Two ties hold the fixed channels of a stacker's mast apart, one low and one near the top. Design one shape for both if you can: 400 a year.

In plan, x runs back from the load axle and y out from the centre plane. Each channel's rear edge is at x 120, from y 314 to 362. The moving stages slide up between the channels and need everything up to x 208 and y 311. Stay ahead of x 300, so that the mast can tilt back.

The upper tie anchors two lift chains by M16 rods at x 252, y ±240. Each pulls upward with up to 23 kN. At each end an upright wall, 8 mm thick and 204 mm high, will stand on the upper tie, welded to it and to the channel. It follows the outer edge and then the rear edge, in to y 250.

Three small sensors, each with two M5 screws 44 mm apart across the truck, need seats: at x 226, y 150, on top of the lower tie and under the upper one, and at x 243, y -120 on top of the lower.

The tie has to pass behind the moving stages, so it is a shallow U: a bar from x 212 to 274, with a leg at each end reaching forward to the channel's rear edge. That leaves 4 mm behind the moving stages and 3 mm beside them.

I flame-cut it from 40 mm S355. At the chain holes 44.5 mm of the bar's 62 mm remain. The pull acts 98 mm inside the leg's middle, so 23 kN x 98 mm over 44.5 x 40² / 6 gives 190 MPa. Each leg is 48 mm wide and sees the pull 132 mm behind its weld, which alone would be 237 MPa. That is too much for a weld under repeated load, so the upper tie relies on the upright wall to share it.

The rear corners have a radius of 45 mm, which the bent wall can follow. Both ties get the 17.5 mm chain holes and all the M5 threads, above and below. The lower tie leaves its chain holes empty, which costs less than keeping two parts.

The part in CadQuery (millimetres):

```python
"""Outer tie."""

import math
import cadquery as cq

SIDES = (-1, 1)
DRILL_CONE = 1 / math.tan(math.radians(59))  # depth of a drill's point, in radii
PITCH = {3: 0.5, 4: 0.7, 5: 0.8, 6: 1.0, 8: 1.25, 10: 1.5, 12: 1.75, 16: 2.0, 20: 2.5, 22: 1.5}
CLEAR = {3: 3.4, 4: 4.5, 5: 5.5, 6: 6.6, 8: 9, 10: 11, 12: 13.5, 16: 17.5, 20: 22}
MAST_REAR = 120
CHANNEL = (139, 48, 15)
OUTER_WEB = 362
TIE_T = 40
TIE_GAP = 212
TIE_REAR = 274
CHAIN_X = 156
SHEAVE_R = 48
STAGE_SHEAVE = (CHAIN_X + SHEAVE_R, 240, 1470)
SWITCH_Y = 150
SWITCH_X = 226
SENSOR_BOLTS = 22
TILT_SENSOR = (243, -120)


def both(corners):
    """Half an outline and its mirror image across the X axis."""
    return corners + [(x, -y) for x, y in corners[::-1]]


def tap(body, points, along, d, depth):
    """Blind tapped holes: the core runs on for three pitches and ends in the drill's point.

    along is 1 for holes that run up and -1 for holes that run down.
    """
    core, floor = round(d - PITCH[d], 1) / 2, depth + 3 * PITCH[d]
    profile = [(0, 0), (d / 2, 0), (d / 2, depth), (core, depth), (core, floor), (0, floor + core * DRILL_CONE)]
    tool = (
        cq.Workplane("XZ")
        .polyline([(r, along * z) for r, z in profile])
        .close()
        .revolve(360, (0, 0), (0, 1))
    )
    for point in points:
        body = body.cut(tool.translate(point))
    return body


inside = OUTER_WEB - CHANNEL[1]
part = (
    cq.Workplane("XY")
    .polyline(both([(TIE_GAP, inside), (MAST_REAR, inside), (MAST_REAR, OUTER_WEB), (TIE_REAR, OUTER_WEB)]))
    .close()
    .extrude(TIE_T)
)
part = part.edges("|Z").edges(">>X[1]").fillet(6)
part = part.edges("|Z").edges(">X").fillet(45)
part = (
    part.faces(">Z")
    .workplane(origin=(0, 0, TIE_T))
    .pushPoints([(CHAIN_X + 2 * SHEAVE_R, s * STAGE_SHEAVE[1]) for s in SIDES])
    .hole(CLEAR[16])
)
part = tap(part, [(x, y + s * SENSOR_BOLTS, TIE_T) for x, y in ((SWITCH_X, SWITCH_Y), TILT_SENSOR) for s in SIDES], -1, 5, 12)
part = tap(part, [(SWITCH_X, SWITCH_Y + s * SENSOR_BOLTS, 0) for s in SIDES], 1, 5, 12)

result = part
```
